Shaft between gearbox and track sprocket on a small tracked vehicle. Positions run outward from the vehicle's middle.

- Gearbox: hollow output, bore 35, from 155 to 235, keyway 10 wide.
- Two 6208 bearings (40 × 80 × 18), at 244 to 262 and 286 to 304, with nothing else to keep their inner rings apart.
- A lip seal for a 40 shaft, at 309 to 316.
- Sprocket: bore 35, hub from 326 to 403, keyway 10 wide, held on by a washer and an M10 screw in the shaft's end. Its teeth are centred at 345.

Torque is 130 N m steady and 330 N m peak, in both directions. At the peak the track pulls across the teeth with about 4.3 kN. The outer end runs in mud and water. We need 240 a year.

The torque reverses and the sprocket overhangs its bearing, so I choose 42CrMo4, turned between centres. The bearing seats and the seal's track are ground.

The ends are 35 and the middle 40, so the bearings pass over the ends and stop against a 47 mm collar. The collar is 24 wide and spaces the two inner rings. At the outer bearing, 4.3 kN on a 50 mm overhang is 215 N m, or 34 MPa in the 40 mm section. The keyways are 5 deep. Even if only a 30 mm core counted there, 330 N m would shear it at 62 MPa.

Each keyway takes a 10 × 8 × 70 key, nearly the length of its hub. With 60 mm of straight flank and 3 mm of height in the hub, the key bears 105 MPa at the peak.

The shaft ends at 402, 1 mm inside the sprocket's hub, so the washer clamps the hub and not the shaft. The M10 hole is 24 deep.

The model, in CadQuery:

```python
"""Drive shaft."""

import cadquery as cq

TIGHT = 0.008
KEY_W, KEY_H, KEY_L, KEY_DEPTH = 10, 8, 70, 5  # DIN 6885 A, with the depth of its keyway in the shaft
KEY_TIGHT, SLIP = 0.02, 0.02  # P9 keyways in the shafts, and the play of a keyed hub
TRACK_X = 345
SPROCKET_W = 38
SPROCKET_HUB_L = 77
DRIVE_BEARING = (40, 80, 18)  # 6208
SHAFT_D, SHAFT_FROM, BEARING_X, BEARING_GAP = 35, 156, 244, 24  # the keys bear 41 MPa at the rated torque, and 105 at the peak

HUB_FROM = TRACK_X - SPROCKET_W / 2
HUB_END = HUB_FROM + SPROCKET_HUB_L
SHAFT_KEYS = (SHAFT_FROM + 5 + KEY_L / 2, HUB_END - 4 - KEY_L / 2)
SHAFT_END, SHAFT_COLLAR = HUB_END - 1, 47

# ground seats: radii of the keyed ends and of the bearing seats
r = (SHAFT_D - SLIP) / 2
seat = DRIVE_BEARING[0] / 2 + TIGHT
collar_r = SHAFT_COLLAR / 2
collar = (BEARING_X + DRIVE_BEARING[2], BEARING_X + DRIVE_BEARING[2] + BEARING_GAP)

# Half section of the turned piece: (radius, z)
blank = (
    cq.Workplane("XZ")
    .polyline([
        (0, SHAFT_FROM),
        (r - 1, SHAFT_FROM), (r, SHAFT_FROM + 1),
        (r, BEARING_X - 3),
        (seat - 1, BEARING_X - 3), (seat, BEARING_X - 2),
        (seat, collar[0]),
        (collar_r - 0.5, collar[0]), (collar_r, collar[0] + 0.5),
        (collar_r, collar[1] - 0.5), (collar_r - 0.5, collar[1]),
        (seat, collar[1]),
        (seat, HUB_FROM - 0.5), (seat - 0.5, HUB_FROM),
        (r, HUB_FROM),
        (r, SHAFT_END - 1), (r - 1, SHAFT_END),
        (5, SHAFT_END), (5, SHAFT_END - 24),
        (0, SHAFT_END - 24),
    ])
    .close()
    .revolve(360, (0, 0, 0), (0, 1, 0))
)

# The keyways, on the +x side of the shaft
keyways = (
    cq.Workplane("YZ")
    .workplane(offset=SHAFT_D / 2 - KEY_DEPTH)
    .pushPoints([(0, z) for z in SHAFT_KEYS])
    .slot2D(KEY_L, KEY_W - KEY_TIGHT, 90)
    .extrude(KEY_H)
)

result = blank.cut(keyways)
```
